People sit on the sloping front corners of a robot's deck, which is folded from 1.9 mm 5052 aluminium and needs a stiffener under each corner: 20 a year, handed or not. Measured inward from the outside of the upright corner wall, the skin's outer face starts at the wall's top edge, rises 34 mm over 138 mm and then runs level; the wall's top edge is a welded seam, and the fold at the top of the slope has a 1.9 mm inside radius. A load of 800 N can act 64 mm in, and a lamp's lead comes through the wall in a 14 mm hole centred 35 mm below its top edge.

The rib has to work as a beam from the corner wall to the stiff fold at the top of the slope. A flat blade on edge, welded to the skin, gives the most depth for its weight. It is laser-cut from 3.42 mm 5052, the skin's own alloy, so the two weld well. Being flat, one shape serves both sides.

Under the load the blade is about 27 mm deep. Supported at the wall and the fold, it sees 800 × 62 × 74 / 136 = 27 N m, which gives 67 MPa in the rib alone; the skin above adds to it.

The outer end reaches 22 mm below the edge, which leaves 6 mm over the lamp's hole. The inner end runs 40 mm past the fold and tapers to 14 mm. The top edge is cut back at the seam and at the fold, so that the blade seats on flat skin and not on a weld or a radius.

CAD program (build123d, mm):

```python
"""Deck rib. Stands under a sloping corner of the deck, from the middle of the corner wall to beyond the fold at the top of the slope.

x runs inward from the outside of the corner wall; y is the height over the floor, with the wall's top edge at 602.
"""

import math
from build123d import *

ADD = Mode.ADD
SKIN = 1.9
WING_T = 3.42
DECK_FRONT = -482
DECK_TOP = 636
FRONT_CUT = 127
BROW_Z = 602
CREST_SIDE_Y = -160


def outline(points, radius=0):
    face = Face(Wire.make_polygon([Vector(*p) for p in points]))
    return face.fillet_2d(radius, face.vertices()) if radius else face


def prism(plane, points, depth, radius=0, mode=ADD):
    """An outline, extruded along the plane's normal."""
    extrude(plane * outline(points, radius), depth, dir=plane.z_dir, mode=mode)


with BuildPart() as rib:
    run = (CREST_SIDE_Y - DECK_FRONT - FRONT_CUT) / math.sqrt(2)
    rise = (DECK_TOP - BROW_Z) / run
    under = lambda u: (u, BROW_Z + rise * u - SKIN * math.hypot(1, rise))
    top, low = DECK_TOP - SKIN, BROW_Z - 22
    prism(Plane.XY, [(SKIN, low), (30, low), (run + 40, top - 14), (run + 40, top), (run + 3, top), under(run - 3), under(SKIN + 5), (SKIN, BROW_Z - 6)], WING_T)

result = rib.part
```
